The larger chainring of a bicycle crankset: 44 teeth for 1/2 x 3/32 inch chain (7.75 mm rollers, 2.38 mm inside). The chain pulls up to 3,540 N and must climb onto this ring from a smaller one on the frame side.

Measure from the seat where the ring lies against its carrier, which is on the frame side. The tooth plane is 2 mm outboard of it. The carrier has five tabs 18 mm wide and a centring shoulder of radius 38.45, 1.5 mm high. Five 9.9 mm sleeves on a 94 mm circle, the first 36° from the crank arm, enter the ring by 1.3 mm. Their 12 mm bolt heads bear 2.5 mm outboard of the seat.

Five pins with 2.9 mm shanks are riveted in at radius 81, through 2 mm of metal. Four lift the chain, at 16, 73, 196 and 253° from the arm, counted the way the crank turns in forward pedalling (anticlockwise seen from the frame side), with 5.5 mm heads on the frame side and flush tails. One at 0° has its 5.2 mm tail on the frame side. Keep it light. 10,000 a year, used in rain and salt.

A flat toothed plate under 3,540 N calls for a strong sheet alloy: 7075-T6, blanked with its openings, milled on both faces, drilled and anodised.

The web is 3 mm thick. The teeth are 2 mm, flush with the outboard face, which puts their plane 2 mm from the seat and leaves 0.38 mm of play in the chain. Counterbores 0.5 mm deep give the bolt heads their seat.

Five tabs 19 mm wide reach in to a 38.5 mm radius bore that fits the shoulder. They flare into the rim with R19 corners, and a three-cornered window in each flare takes out weight.

To let the chain cross, three teeth in each half are 1.2 mm short. The two teeth behind each lifting pin are thinned from outboard, by up to 0.9 mm at the tip, to enter the lifted links. Spot faces 6 mm across give all five pins a flat seat on the sloping frame side. The four lifting pins also get 4.4 mm countersinks for flush tails.

CAD program (CadQuery, mm):

```python
"""Outer ring."""

from math import cos, pi, radians, sin, sqrt, tan
import cadquery as cq

BOLTS, FIRST_BOLT = 5, 36
BCD = 94
CHAIN_PITCH, ROLLER_R, FLANK = 12.7, 3.95, 22
OUTER_TEETH = 44
OUTER_TIP_R = 90.6
SHORT_TEETH, SHORT_TIP_R = (1, 8, 16), 89.4  # counted from the arm, in each half of the outer ring: the chain crosses over these
THIN_TEETH = ((0, 1), (7, 8))  # the pair behind each shift pin is thinned from outboard, to enter the lifted links
THIN_BEVEL = ((86, 0), (OUTER_TIP_R, 0.9))  # radius, depth
OUTER_RAMP = (79, 82.5, 88)
OUTER_T = 3
TOOTH_T, BEVEL_T = 2, 0.4
RING_TAB_W, RING_BORE_R = 19, 38.5
OUTER_RIM_R = 76
OUTER_CORNER_R = 19
WINDOW_APEX, WINDOW_ANGLE, WINDOW_APEX_R, WINDOW_CORNER_R = 58.5, 51, 5, 2
SLEEVE_D = 10
HEAD_CBORE = 12.5
BOLT_SUNK = 0.5
PIN_R, SHIFT_ANGLES = 81, (16, 73, 196, 253)
PIN_HOLE = 3
PIN_SPOT = 6
PIN_CSK = 4.4


def bolt_circle(diameter):
    return cq.Workplane("XY").polarArray(diameter / 2, FIRST_BOLT, 360, BOLTS)


def around(solid, count, first=0):
    """Copies of a solid, turned about z."""
    places = cq.Workplane("XY").polarArray(0, first, 360, count)
    return places.eachpoint(lambda place: solid.val().moved(place))


def pitch_radius(teeth):
    return CHAIN_PITCH / 2 / sin(pi / teeth)


def tooth_gap(teeth):
    """A roller seat on the x axis, with straight flanks."""
    apex, half = pitch_radius(teeth) - ROLLER_R / sin(radians(FLANK)), CHAIN_PITCH / 2 - 0.3
    mouth = apex + half / tan(radians(FLANK))
    return (
        cq.Workplane("XY")
        .polyline([(apex, 0), (mouth, -half), (mouth, half)])
        .close()
        .extrude(OUTER_T)
        .edges("|Z")
        .edges("<X")
        .fillet(ROLLER_R)
    )


def sector(apex, angle, corner):
    """A three-cornered piece from an apex on the x axis out to the rim, its sides at the angle to the axis."""
    slope = radians(angle)
    side = sqrt(OUTER_RIM_R**2 - (apex * sin(slope)) ** 2) - apex * cos(slope)
    x, y = apex + side * cos(slope), side * sin(slope)
    return (
        cq.Workplane("XY")
        .moveTo(apex, 0)
        .lineTo(x, -y)
        .threePointArc((OUTER_RIM_R, 0), (x, y))
        .close()
        .extrude(OUTER_T)
        .edges("|Z")
        .edges(">X")
        .fillet(corner)
    )


def ring_window():
    """The three-cornered window in the fork of each arm of the outer ring."""
    window = sector(WINDOW_APEX, WINDOW_ANGLE, WINDOW_CORNER_R)
    return window.edges("|Z").edges("<X").fillet(WINDOW_APEX_R)


def ring():
    """A toothed plate with its outboard face on z = 0."""
    plate = (
        cq.Workplane("XZ")
        .polyline([
            (0, 0),
            (0, OUTER_T),
            (OUTER_RAMP[0], OUTER_T),
            (OUTER_RAMP[1], TOOTH_T),
            (OUTER_RAMP[2], TOOTH_T),
            (OUTER_TIP_R, TOOTH_T - BEVEL_T),
            (OUTER_TIP_R, BEVEL_T),
            (OUTER_RAMP[2], 0),
        ])
        .close()
        .revolve(360, (0, 0, 0), (0, 1, 0))
    )
    # the inside of the ring, between its five tabs
    half_angle = 180 / BOLTS
    lobe = sector(RING_TAB_W / 2 / sin(radians(half_angle)), half_angle, OUTER_CORNER_R)
    return (
        plate
        .cut(cq.Workplane("XY").circle(RING_BORE_R).extrude(OUTER_T))
        .cut(around(lobe, BOLTS, FIRST_BOLT + half_angle))
        .cut(around(ring_window(), BOLTS, FIRST_BOLT))
        .cut(around(tooth_gap(OUTER_TEETH), OUTER_TEETH, 180 / OUTER_TEETH))
        .cut(bolt_circle(BCD).circle(SLEEVE_D / 2).extrude(OUTER_T))
    )


def polar_places(radius, angles):
    return [cq.Location((0, 0, 0), (0, 0, 1), angle) * cq.Location((radius, 0, 0)) for angle in angles]


def tooth_angle(number):
    return number * 360 / OUTER_TEETH


def shift_gates():
    """What is cut from one half of the outer ring's teeth, so that the chain can cross."""
    (start, _), (tip, depth) = THIN_BEVEL
    gates = (
        cq.Workplane("XY")
        .pushPoints(polar_places(SHORT_TIP_R + ROLLER_R, [tooth_angle(number) for number in SHORT_TEETH]))
        .box(2 * ROLLER_R, 2 * ROLLER_R, OUTER_T, centered=(True, True, False))
    )
    for first, last in THIN_TEETH:
        bevel = (
            cq.Workplane("XZ")
            .polyline([(start, 0), (2 * tip - start, 0), (2 * tip - start, 2 * depth)])
            .close()
            .revolve(tooth_angle(last - first + 1), (0, 0, 0), (0, 1, 0))
            .rotate((0, 0, 0), (0, 0, 1), tooth_angle(first - 0.5))
        )
        gates = gates.union(bevel)
    return gates


outer = ring().cut(around(shift_gates(), 2))

# seats for the bolt heads
outer = outer.cut(bolt_circle(BCD).circle(HEAD_CBORE / 2).extrude(BOLT_SUNK))

# pin holes, spot-faced on the ramp
pins = polar_places(PIN_R, (0, *SHIFT_ANGLES))
outer = outer.cut(cq.Workplane("XY").pushPoints(pins).circle(PIN_HOLE / 2).extrude(OUTER_T))
outer = outer.cut(
    cq.Workplane("XY", origin=(0, 0, TOOTH_T)).pushPoints(pins).circle(PIN_SPOT / 2).extrude(OUTER_T - TOOTH_T)
)

# countersinks for the pins' tails
countersink = cq.Solid.makeCone(PIN_CSK / 2, 0, PIN_CSK / 2)
outer = outer.cut(
    cq.Workplane("XY")
    .pushPoints(polar_places(PIN_R, SHIFT_ANGLES))
    .eachpoint(lambda place: countersink.moved(place))
)

result = outer
```
